The front end of a flange-mounted servo motor carries the shaft's main bearing and hangs the whole unit on the machine. Datum: the mounting face is z = 0 on the shaft's axis, with z toward the rear.

- Machine: IEC FF165, pilot 130 j6 x 3.5; four M10 bolts on a 165 circle at 45°, tightened from the rear with a socket 22 mm in diameter.
- Bearing 35 x 72 x 17 at z = 15 to 32, fixed both ways. In front of it a 32 x 52 x 7 seal keeps gear oil out.
- Motor housing: face at z = 39, with a 124 bore 7.5 deep; the joint must be watertight.
- Four M6 screws arrive at (±57.5, ±38.5) and reach forward to z = 27. A 4 mm dowel at (36, -59.5) reaches z = 32.
- Loads: 2.0 kN radial at the bearing, 21.6 Nm, 14.6 kg overhung.
- IP65, up to 110 °C.
- 10,000 a year.

The shape mixes a thin front wall with heavy corners for threads, and 10,000 a year pays for a permanent die. So it is gravity-cast in A356, which feeds thick lobes better than pressure casting.

The flange is a 19 mm plate, 138 square, spot-faced for the bolts' washers. Behind it each corner is notched, leaving 11.2 mm from bolt axis to wall for the socket.

The bearing sits in a hub with over 5 mm of wall round it, tied to the outer ring by the front wall and eight ribs, which carry the 2.0 kN outward. A shoulder at z = 15 and a retaining-ring groove behind the bearing fix it both ways. The seal has its own seat from the front.

A spigot fits the housing's bore. Its groove leaves 1.6 mm for a 2 mm O-ring, a 20% squeeze. The M6 holes have 14 mm of full thread for the 12 mm that the screws enter.

The rear is turned first. The part is then held on that spigot to turn the front, which keeps pilot and bearing in line.

The model, in build123d:

```python
"""Flange shield."""

import functools
import math
from build123d import *

POUR_STOCK = 1.2
DRAFT = math.tan(math.radians(1))
POINT = 140  # drill point
PITCH = {3: 0.5, 4: 0.7, 5: 0.8, 6: 1.0, 10: 1.5}
FLANGE, FLANGE_T, FLANGE_CLIP = 138, 19, 6.5
BOLT_PCD, BOLT_D, BOLT_SEAT_D, BOLT_SEAT_Z = 165, 11, 22, 18.5  # the seat takes an ISO 7089 M10 washer
PILOT_D, PILOT_H = 130, 3.5
DISH_D, DISH_Z, NOSE_D, NOSE_ROOT_D, NOSE_Z = 122, 6, 62, 74, 1.5
MARK_D = 26
MARK_DEEP = 1.2
FRONT_MARK_Z = 21.5
SHIELD_L = 39
SIDE, TOP = 68.5, 69
SIDE_END, SIDE_FACET, TOP_FACET, TOP_END = (65.5, 40.5), (61.3, 47), (45.1, 64), (38.5, 68.2)
NOTCH, NOTCH_R = (45.8, 47.7), 9
SEAM = 0.6
SPIGOT_D, SPIGOT_L, SPIGOT_PLAY, ROOM_D = 124, 7, 0.08, 115
GROOVE_D = 120.8
GROOVE_W = 2.8
GROOVE_AT = 2.1
TIE = (57.5, 38.5)
DOWEL = (36, -59.5)
DOWEL_D = 4
DOWEL_L = 12
FRONT_BEARING, FRONT_BEARING_X = (35, 72, 17), 15
SEAL, SEAL_STOP_D = (32, 52, 7), 49
SEAL_STOP_Z = NOSE_Z + 0.5 + SEAL[2]
BORE_RING_T = 2.5
BORE_RING_D = 75
RING_PLAY = 0.1
FRONT_HUB_Z, FRONT_RELIEF_D, FRONT_FLOOR_Z = 38, 64, 11


def corners(x, y):
    return [(sx * x, sy * y) for sx in (-1, 1) for sy in (-1, 1)]


def polar(r, angle):
    return (r * math.cos(math.radians(angle)), r * math.sin(math.radians(angle)))


BOLT_HOLES = [polar(BOLT_PCD / 2, 45 + 90 * k) for k in range(4)]
TIE_THREAD = 14


def outline(points, plane=Plane.XY):
    """A sketch through corners (x, y), or (x, y, radius) where they are rounded."""
    with BuildSketch(plane) as sketch:
        with BuildLine():
            Polyline(*[p[:2] for p in points], close=True)
        make_face()
        for x, y, r in (p for p in points if len(p) == 3):
            fillet(sketch.vertices().sort_by_distance((x, y, 0))[0], r)
    return sketch.sketch


def profile(points):
    """The half section (r, z) of a round piece."""
    return outline(points, Plane.XZ)


def cone(d0, z0, d1, z1):
    with BuildPart() as part:
        revolve(profile([(0, z0), (d0 / 2, z0), (d1 / 2, z1), (0, z1)]), Axis.Z)
    return part.part


def core_d(d):
    return round(d - PITCH[d], 1)


def drill_depth(d, thread):
    return thread + 2 * PITCH[d]


def tip(d):
    return d / 2 / math.tan(math.radians(POINT / 2))


def drilled(d, depth):
    """A blind hole from z = 0 down."""
    with BuildPart() as part:
        revolve(profile([(0, 0), (d / 2, 0), (d / 2, -depth), (0, -depth - tip(d))]), Axis.Z)
    return part.part


def tapped(d, thread):
    """A blind tapped hole from z = 0 down."""
    with BuildPart() as part:
        add(drilled(core_d(d), drill_depth(d, thread)))
        add(cone(d, -thread, d, 0))
    return part.part


def places(points, z, down=False):
    return [Location((x, y, z), (180 * down, 0, 0)) for x, y in points]


def frame_section(z, inset=0.0, flat=False):
    """Crowned sides and top, with a notch at each corner for the flange bolts; flat: flush with the flange."""
    side_end = (FLANGE / 2, SIDE_END[1] - 2) if flat else SIDE_END
    top_end = (TOP_END[0] - 1.3, FLANGE / 2) if flat else TOP_END
    with BuildSketch(Plane.XY.offset(z)) as sketch:
        with BuildLine():
            FilletPolyline(SIDE_FACET, NOTCH, TOP_FACET, radius=NOTCH_R)
            Line(side_end, SIDE_FACET)
            Line(TOP_FACET, top_end)
            mirror(about=Plane.XZ)
            mirror(about=Plane.YZ)
            for s in (-1, 1):
                side = [(s * side_end[0], -side_end[1]), (s * SIDE, 0), (s * side_end[0], side_end[1])]
                top = [(-top_end[0], s * top_end[1]), (0, s * TOP), (top_end[0], s * top_end[1])]
                for a, b, c in (side, top):
                    Line(a, c) if flat else ThreePointArc(a, b, c)
        make_face()
        if inset:
            scale(by=1 - inset / TOP, about=(0, 0, 0))
    return sketch.sketch


def round_mark(z, side):
    """The shallow round seat on a shield's side."""
    with BuildPart() as part:
        with Locations(Plane((side * (SIDE - MARK_DEEP), 0, z), z_dir=(side, 0, 0))):
            add(cone(MARK_D - 2 * MARK_DEEP, 0, MARK_D + 2, MARK_DEEP + 1))
    return part.part


def spigot_stock(z, way):
    """What the lathe takes from a joint face at z and from the spigot that stands out of it."""
    r, g = (SPIGOT_D - SPIGOT_PLAY) / 2, GROOVE_D / 2
    points = [(FLANGE, 0), (r, 0), (r, GROOVE_AT), (g, GROOVE_AT), (g, GROOVE_AT + GROOVE_W), (r, GROOVE_AT + GROOVE_W),
              (r, SPIGOT_L - 0.8), (r - 0.8, SPIGOT_L), (ROOM_D / 2 - 2, SPIGOT_L), (ROOM_D / 2 - 2, SPIGOT_L + 2), (FLANGE, SPIGOT_L + 2)]
    return profile([(a, z + way * b) for a, b in points])


def cast_spigot(d, length, z, way):
    """A spigot with its stock, blended into the raw face."""
    r, s = d / 2 + POUR_STOCK, POUR_STOCK
    points = [(0, -1), (r + 1.9, -1), (r + 1.9, s), (r + 0.2, s, 1.5), (r, length + s), (0, length + s)]
    with BuildPart() as part:
        revolve(profile([(p[0], z + way * p[1], *p[2:]) for p in points]), Axis.Z)
    return part.part


def rib(r0, r1, z0, z1):
    """A drafted rib along x, from its root at z0 to its crest at z1."""
    with BuildPart() as part:
        root = 1.5 + 2 * DRAFT * abs(z1 - z0)
        section = outline([(-root, z0), (root, z0), (1.5, z1, 1), (-1.5, z1, 1)], Plane.YZ.offset(r0))
        extrude(section, r1 - r0, dir=(1, 0, 0))
    return part.part


@functools.cache
def flange_shield_casting():
    half, end, seat = FLANGE / 2, SHIELD_L + SPIGOT_L + POUR_STOCK, FRONT_BEARING[1] / 2 - POUR_STOCK
    with BuildPart() as part:
        with BuildSketch(Plane.XY.offset(-POUR_STOCK)) as plate:
            Rectangle(FLANGE, FLANGE)
            chamfer(plate.vertices(), FLANGE_CLIP)
        extrude(amount=FLANGE_T + 1 + POUR_STOCK)
        revolve(profile([(0, -3), (100, -3), (100, FLANGE_T - 0.3), (60, FLANGE_T + 0.5), (0, FLANGE_T + 0.5)]), Axis.Z, mode=Mode.INTERSECT)
        extrude(frame_section(DISH_Z, flat=True), FLANGE_T + 1 - DISH_Z, dir=(0, 0, 1))
        loft([frame_section(FLANGE_T + 1, flat=True), frame_section(SHIELD_L - SEAM), frame_section(SHIELD_L + POUR_STOCK, SEAM + POUR_STOCK)], ruled=True)
        add(cast_spigot(SPIGOT_D, SPIGOT_L, SHIELD_L, 1))
        add(cast_spigot(PILOT_D, PILOT_H, 0, -1))
        # dish, hub and cored bore
        revolve(profile([(0, -5), (DISH_D / 2 + 0.3, -5), (DISH_D / 2 - 0.5, DISH_Z, 2), (NOSE_ROOT_D / 2, DISH_Z, 2), (NOSE_D / 2, NOSE_Z, 1),
                         (SEAL_STOP_D / 2 - POUR_STOCK, NOSE_Z), (SEAL_STOP_D / 2 - POUR_STOCK - 0.3, FRONT_FLOOR_Z), (FRONT_RELIEF_D / 2 - 0.2, FRONT_FLOOR_Z, 1.5),
                         (FRONT_RELIEF_D / 2, FRONT_BEARING_X + POUR_STOCK), (seat - 0.7, FRONT_BEARING_X + POUR_STOCK, 1.5), (seat, FRONT_HUB_Z),
                         (seat + 6.6, FRONT_HUB_Z, 1), (seat + 7.6, FRONT_FLOOR_Z, 2), (ROOM_D / 2 - 1, FRONT_FLOOR_Z, 2), (ROOM_D / 2, end), (0, end)]),
                Axis.Z, mode=Mode.SUBTRACT)
        with PolarLocations(0, 8, start_angle=22.5):
            add(rib(seat + 4, ROOM_D / 2 + 1, FRONT_FLOOR_Z - 1, FRONT_HUB_Z - 8))
        with Locations(*BOLT_HOLES):
            add(cone(BOLT_D - 2.2, -POUR_STOCK, BOLT_D - 3.2, FLANGE_T - 3), mode=Mode.SUBTRACT)
        for side in (-1, 1):
            add(round_mark(FRONT_MARK_Z, side), mode=Mode.SUBTRACT)
    return part.part


r, seat, ring = PILOT_D / 2, FRONT_BEARING[1] / 2, FRONT_BEARING_X + FRONT_BEARING[2]
with BuildPart() as part:
    add(flange_shield_casting())
    revolve(profile([(FLANGE, 0), (r, 0), (r, 0.5 - PILOT_H), (r - 0.5, -PILOT_H), (DISH_D / 2 - 2, -PILOT_H), (DISH_D / 2 - 2, -6), (FLANGE, -6)]), Axis.Z, mode=Mode.SUBTRACT)
    revolve(spigot_stock(SHIELD_L, 1), Axis.Z, mode=Mode.SUBTRACT)
    revolve(profile([(0, NOSE_Z), (SEAL[1] / 2 + 0.5, NOSE_Z), (SEAL[1] / 2, NOSE_Z + 0.5), (SEAL[1] / 2, SEAL_STOP_Z), (SEAL_STOP_D / 2, SEAL_STOP_Z),
                     (SEAL_STOP_D / 2, FRONT_BEARING_X), (seat, FRONT_BEARING_X), (seat, ring),
                     (BORE_RING_D / 2, ring), (BORE_RING_D / 2, ring + BORE_RING_T + RING_PLAY), (seat, ring + BORE_RING_T + RING_PLAY),
                     (seat, FRONT_HUB_Z - 0.8), (seat + 0.8, FRONT_HUB_Z), (0, FRONT_HUB_Z)]), Axis.Z, mode=Mode.SUBTRACT)
    with Locations(*BOLT_HOLES):
        add(cone(BOLT_D, -1, BOLT_D, FLANGE_T), mode=Mode.SUBTRACT)
        add(cone(BOLT_SEAT_D, BOLT_SEAT_Z, BOLT_SEAT_D, FLANGE_T + 1), mode=Mode.SUBTRACT)
    with Locations(*places(corners(*TIE), SHIELD_L)):
        add(tapped(6, TIE_THREAD), mode=Mode.SUBTRACT)
    with Locations((*DOWEL, SHIELD_L)):
        add(drilled(DOWEL_D, DOWEL_L / 2 + 1), mode=Mode.SUBTRACT)

result = part.part
```
